On top of each dark rear arm of the drone lies a light trim strip that shows the pilot which way the arm points. It also hides nothing and carries nothing, so keep it light.

Measure x from the arm's hinge axis toward the rotor, whose axis is at x 88.3. The arm's cover has a shallow recess, 0.55 mm deep. It starts at x 21, where it is 1.3 mm wide, and widens evenly, aiming at 10.5 mm at x 76.3. It ends earlier, on an arc of 15.5 mm radius about the rotor axis. The cover's top is level within 0.3 mm along this length and falls by about as much toward the arm's edges; the recess floor follows it.

The strip must be visible from the side too. It sees sun, fingers and the draught of the propeller. 40,000 a year, the same piece left and right.

The recess settles the outline, so I follow it with 0.1 mm of clearance all round: a long wedge with a rounded tip and a hollow end that runs round the motor. It is symmetrical about the arm's centre line and therefore fits both sides.

Thickness is my choice. At 1.1 mm the strip sits on a 0.05 mm film of adhesive and stands 0.6 mm proud of the cover. That shows from the side, and the edges still have half a millimetre of recess to hold them against fingers and draught. Top and underside both follow the cover's slight crown, so the thickness stays even and the piece fills without sink marks.

I mould it in PC-ABS, which takes paint well, and paint it in the light colour.

CAD program (CadQuery, mm):

```python
"""Rear inlay."""

import math
import cadquery as cq

MOTOR = (121, 111)
PIVOT = (45, 66)
REACH = math.dist(MOTOR, PIVOT)
SEAM_Z = 46.5
SEAT_R = 16.3
BEAM = [(0, 11.3, 36.8, 50.5, 3.5, 2.4), (10, 10.8, 36.8, 50.5, 3.5, 2.2), (20, 9, 37.8, 49.9, 3.5, 2), (34, 7.2, 39.2, 49.7, 3.5, 2), (50, 6.6, 39.6, 49.7, 3.5, 2),
        (63, 7.2, 38.2, 49.8, 4.5, 2.2), (73, 9, 33.8, 50, 6, 2.6), (81, 10.2, 28.5, 50, 9, 2.8)]
INLAY_TIP, INLAY_W, INLAY_T, INLAY_SUNK = 21, 10.5, 1.1, 0.5


def tan(degrees):
    return math.tan(math.radians(degrees))


def eased(rows, count):
    """Rows at even steps, on curves that pass through the given ones and never overshoot them."""
    steps = [math.hypot(b[0] - a[0], 0.6 * max(abs(v - u) for u, v in zip(a[1:], b[1:]))) for a, b in zip(rows, rows[1:])]
    rates = [[(v - u) / h for u, v in zip(a, b)] for a, b, h in zip(rows, rows[1:], steps)]
    slopes = [rates[0], *([2 * p * q / (p + q) if p * q > 0 else 0 for p, q in zip(a, b)] for a, b in zip(rates, rates[1:])), rates[-1]]
    out = []
    for i in range(count):
        s, k = i * sum(steps) / (count - 1), 0
        while k < len(steps) - 1 and s > steps[k]:
            s, k = s - steps[k], k + 1
        t, h = s / steps[k], steps[k]
        out.append([(1 + 2 * t) * (1 - t) ** 2 * a + t * (1 - t) ** 2 * h * p + t * t * (3 - 2 * t) * b + t * t * (t - 1) * h * q
                    for a, b, p, q in zip(rows[k], rows[k + 1], slopes[k], slopes[k + 1])])
    return out


def section(x, half, keel_z, crown_z, keel_blend, crown_blend):
    """A symmetric outline of the beam above the seam, at x."""
    lean = tan(14)
    top = (0, crown_z)
    corner = (half - abs(crown_z - SEAM_Z) * lean, crown_z - 0.3)
    foot = (half + 2 * lean, SEAM_Z - 2)

    def toward(p):
        share = min(crown_blend / math.dist(p, corner), 0.9)
        return tuple(b + (a - b) * share for a, b in zip(p, corner))

    poles = [top, toward(top), corner, toward(foot), foot]
    p = [cq.Vector(x, -u, v) for u, v in poles[:0:-1]] + [cq.Vector(x, u, v) for u, v in poles]

    # points on the uniform cubic curve that these poles control
    points = [
        p[0],
        p[1] * (1 / 4) + p[2] * (7 / 12) + p[3] * (1 / 6),
        *((a + b * 4 + c) * (1 / 6) for a, b, c in zip(p[2:5], p[3:6], p[4:7])),
        p[5] * (1 / 6) + p[6] * (7 / 12) + p[7] * (1 / 4),
        p[8],
    ]
    curve = cq.Edge.makeSpline(
        points,
        tangents=[(p[1] - p[0]) * 3, (p[8] - p[7]) * 3],
        parameters=[float(k) for k in range(len(points))],
        scale=False,
    )
    return cq.Wire.assembleEdges([curve, cq.Edge.makeLine(p[8], p[0])])


# The arm's beam above the seam, and a little past it
beam = cq.Workplane(obj=cq.Solid.makeLoft([section(*row) for row in eased(BEAM, 22)]))

# The inlay's plan, 0.1 smaller all round
wedge = (
    cq.Workplane("XY", origin=(0, 0, 45))
    .polyline([(INLAY_TIP, -0.65), (REACH - 12, -INLAY_W / 2), (REACH - 12, INLAY_W / 2), (INLAY_TIP, 0.65)])
    .close()
    .offset2D(-0.1, "intersection")
    .extrude(17)
    .edges("|Z").edges("<X")
    .fillet(0.5 - 0.1)
)
seat = cq.Workplane("XY", origin=(REACH, 0, 40)).circle(SEAT_R - 0.8 + 0.1).extrude(25)

result = (
    wedge.cut(seat)
    .intersect(beam.translate((0, 0, INLAY_T - INLAY_SUNK)))
    .cut(beam.translate((0, 0, -INLAY_SUNK)))
)
```
